On each column of a press, a ball screw is driven by a motor beside it through a toothed belt. The shelf joins the two shafts. Distances are forward from the column's front face.

- Screw axis at 100, journal 50. The screw is put in sideways from the machine's outer side. Its lower bearing housing, 136 across, has four M8 screws on a 110 circle.
- Gearbox axis at 519.5: pilot 130, four M12 on a 116 square. It must move 4 mm each way to tension the belt.
- Gearbox and motor weigh 63 kg. The belt pulls up to about 4 kN.
- A sheet hood encloses it from 208 on: 166 wide inside up to 400, then 216 wide up to 643. Behind the hood, a cover's front sheet at 202 to 205 has an opening for the shelf, from 115 inward to 73 outward of the screw axis.
- A leg under the hood can support the front end.
- A belt sensor M12 x 1, a motor cable of 16 mm and two cables of 6 mm pass through.
- A belt guard under the shelf has two M6 screws 99 inward of the screw axis, at 40 and 160.
- Twenty a year.

One flat plate keeps both shafts parallel, and the belt's pull runs inside it from gearbox to bearing. I laser-cut it from 25 mm S355, weld it to the column, then face it to 20 mm and drill it, so that welding distortion doesn't reach the seats.

The screw's slot is 56 wide and open to the outer side, because the screw comes in sideways. The gearbox pilot has an opening of 141 x 133, and its four screws have slots of 21.5 x 13.5. Both allow the 4 mm of travel each way.

The outline follows the hood: 140 wide in the neck and 210 at the motor. At the column it widens inward to 112 from the screw axis.

Four M10 threads round the gearbox take posts down to the hood's floor and its leg, so the motor's weight doesn't hang on the weld alone. M8 threads hold the bearing housing, and M6 threads a guard. The sensor has its own thread, and the cables share a 32 mm hole.

The part in OpenSCAD (millimetres):

```openscad
/*
Drive shelf of the right column; the left one is the same part turned over.

x = 0 is the screw's axis, with the outer side at +x. y = 0 is the column's front face, and forward is -y. z = 0 is the underside.
*/

$fn = 180;

STOUT = 3;
SCREW_Y = -100;
BELT_SPAN = 419.5;
MOTOR_Y = SCREW_Y - BELT_SPAN;
JOURNAL = 50;
SHELF_T = 20;
TENSION = 4;
BELT_SWITCH_AT = [52, -320];
SWITCH_D = 12;
BRACKET_IN = -112;
STEADY_R = 55;
PLANET_PILOT = 130;
PLANET_BOLT = 58;
COVER_FRONT = -205;
HOOD_W = 220;
HOOD_FRONT = -645;
HOOD_STEP = -400;
POSTS = [for (a = [-88, 88], b = [-570, -470]) [a, b]];
HOOD_CABLE_AT = [-72, -428];  // outside the belt's loop
HOOD_CABLE_D = 32;
BELT_GUARD_SCREWS = [[-99, -60], [-99, 60]];
CLEAR_12 = 13.5;

COVER_BACK = COVER_FRONT + STOUT;
STEADY_SCREWS = [for (a = [60, 120, 240, 300]) STEADY_R * [cos(a), sin(a)]];
PLANET_SCREWS = [for (a = [-PLANET_BOLT, PLANET_BOLT], b = [-PLANET_BOLT, PLANET_BOLT]) [a, MOTOR_Y + b]];
PLANET_SLOT = CLEAR_12 + 2 * TENSION;

module holes(points, d) {
    for (p = points)
        translate(p) circle(d = d);
}

module rounded_rectangle(w, h, r) {
    offset(r = r) square([w - 2 * r, h - 2 * r], center = true);
}

// Runs along y.
module slot(length, width) {
    hull()
        for (s = [-1, 1])
            translate([0, s * (length - width) / 2]) circle(d = width);
}

// The ball screw enters it from the outer side.
module screw_slot(width) {
    translate([100, SCREW_Y])
        rounded_rectangle(200 + width, width, width / 2 - 1);
}

module drive_shelf_blank() {
    neck = 70;
    wide = HOOD_W / 2 - 5;
    difference() {
        polygon([
            [BRACKET_IN, 0], [BRACKET_IN, COVER_BACK + 30],
            [-neck, COVER_BACK], [-neck, HOOD_STEP - 5],
            [-wide, HOOD_STEP - 5], [-wide, HOOD_FRONT + 8],
            [wide, HOOD_FRONT + 8], [wide, HOOD_STEP - 5],
            [neck, HOOD_STEP - 5], [neck, 0]
        ]);
        screw_slot(JOURNAL + 6);
        translate([0, MOTOR_Y])
            slot(PLANET_PILOT + 3 + 2 * TENSION, PLANET_PILOT + 3);
    }
}

module drive_shelf_holes() {
    translate([0, SCREW_Y]) {
        holes(STEADY_SCREWS, 8);
        holes(BELT_GUARD_SCREWS, 6);
    }
    holes(POSTS, 10);
    holes([BELT_SWITCH_AT], SWITCH_D);
    holes([HOOD_CABLE_AT], HOOD_CABLE_D);
}

linear_extrude(SHELF_T)
    difference() {
        drive_shelf_blank();
        for (p = PLANET_SCREWS)
            translate(p) slot(PLANET_SLOT, CLEAR_12);
        drive_shelf_holes();
    }
```
